- Double gear for the first and third of the three pins in a pool cleaner's four-step reduction; the same piece serves both. All gears are module 1.
- Datum: the end face toward the motor, z = 0; axial space from -0.3 to 14.3.
- Pin: fixed, steel, 5 mm.
- First place: driven by a steel pinion, 12 teeth, at 22 mm, z -1 to 7; drives a nylon wheel, 32 teeth, at 23 mm, z 8 to 14.
- Third place: driven by a nylon pinion, 14 teeth, at 23 mm, z -2 to 6; drives a steel gear, 30 teeth, at 22 mm, z 7 to 14.5.
- Pinions are shifted out by 0.3 module, wheels in by as much.
- Peak tooth load: 76 N, at the third place's output.
- 1,350 and 260 rpm, both ways; greased, warm, at times damp.
- 100,000 a year.

The centre distances give 32 teeth on the driven wheel and 14 on the pinion for both places. Acetal is chosen because all four mating gears are steel or nylon, so no mesh pairs acetal with itself, and it can run on a greased steel pin.

The wheel is 6 mm wide and the pinion 8 mm, 14 mm in all, which leaves 0.3 mm at each end. At the third place 7 mm of the pinion's face is in mesh: 76 / (7 x 1 x 0.33) = 33 MPa at peak.

Acetal grows when warm and damp. The wheel's teeth are therefore made thinner, for about 0.3 mm of backlash in mesh, so that the gears do not bind.

A ring-shaped recess, 3.7 mm deep, in the wheel's face leaves a 2.3 mm web and keeps the moulding's sections even. The bore is 5.1 mm.

The part in CadQuery (millimetres):

```python
"""Cluster gear."""

from math import acos, cos, degrees, pi, radians, sin, tan
import cadquery as cq

FINE_FACE = 8
BOX_MODULE, BOX_BACKLASH, BOX_SHIFT = 1, 0.15, 0.3
WARM_BACKLASH = 0.15                        # off the clusters' large wheels, as acetal and nylon grow when warm and damp
LARGE_TEETH = 32
SMALL_TEETH = 14
LARGE_FACE = 6
GEAR_PIN_D = 5


def polar(radius, angle):
    return radius * cos(radians(angle)), radius * sin(radians(angle))


def gear(module, teeth, backlash, shift=0.0, tip=1.0, root=1.25):
    """The outline of a 20 degree involute spur gear, one tooth on +x."""
    pitch, pressure = module * teeth / 2, radians(20)
    base = pitch * cos(pressure)
    outer, inner = pitch + module * (tip + shift), pitch - module * (root - shift)
    thick = module * (pi / 2 + 2 * shift * tan(pressure)) - backlash / 2

    def half(radius):
        roll = acos(min(base / radius, 1))
        return degrees(thick / (2 * pitch) + tan(pressure) - pressure - tan(roll) + roll)

    low = max(base, inner + 0.2 * module)
    flank = [low, (low + outer) / 2, outer]
    foot = half(low) + degrees(0.1 * module / inner)
    profile = cq.Workplane("XY").moveTo(*polar(inner, -foot))
    for k in range(teeth):
        turn = k * 360 / teeth
        up, down = ([polar(r, turn + way * half(r)) for r in flank] for way in (-1, 1))
        profile = (
            profile.lineTo(*up[0])
            .threePointArc(up[1], up[2])
            .lineTo(*down[2])
            .threePointArc(down[1], down[0])
            .lineTo(*polar(inner, turn + foot))
        )
        if k < teeth - 1:
            profile = profile.lineTo(*polar(inner, turn + 360 / teeth - foot))
    return profile.close()


def box_gear(teeth, thinner=0):
    """Pinions are shifted out, and their wheels in by as much."""
    return gear(BOX_MODULE, teeth, BOX_BACKLASH + 2 * thinner, BOX_SHIFT if teeth < 17 else -BOX_SHIFT)


recess = (
    cq.Workplane("XZ")
    .polyline([(4.9, 0), (12.4, 0), (12.2, LARGE_FACE - 2.3), (5.1, LARGE_FACE - 2.3)])
    .close()
    .revolve(360, (0, 0, 0), (0, 1, 0))
    .faces(">Z")
    .edges()
    .fillet(0.6)
)
pinion = box_gear(SMALL_TEETH).extrude(FINE_FACE).translate((0, 0, LARGE_FACE))

cluster = (
    box_gear(LARGE_TEETH, WARM_BACKLASH)
    .extrude(LARGE_FACE)
    .cut(recess)
    .union(pinion)
    .faces(">Z")
    .workplane(origin=(0, 0, 0))
    .hole(GEAR_PIN_D + 0.1)
)

result = cluster
```
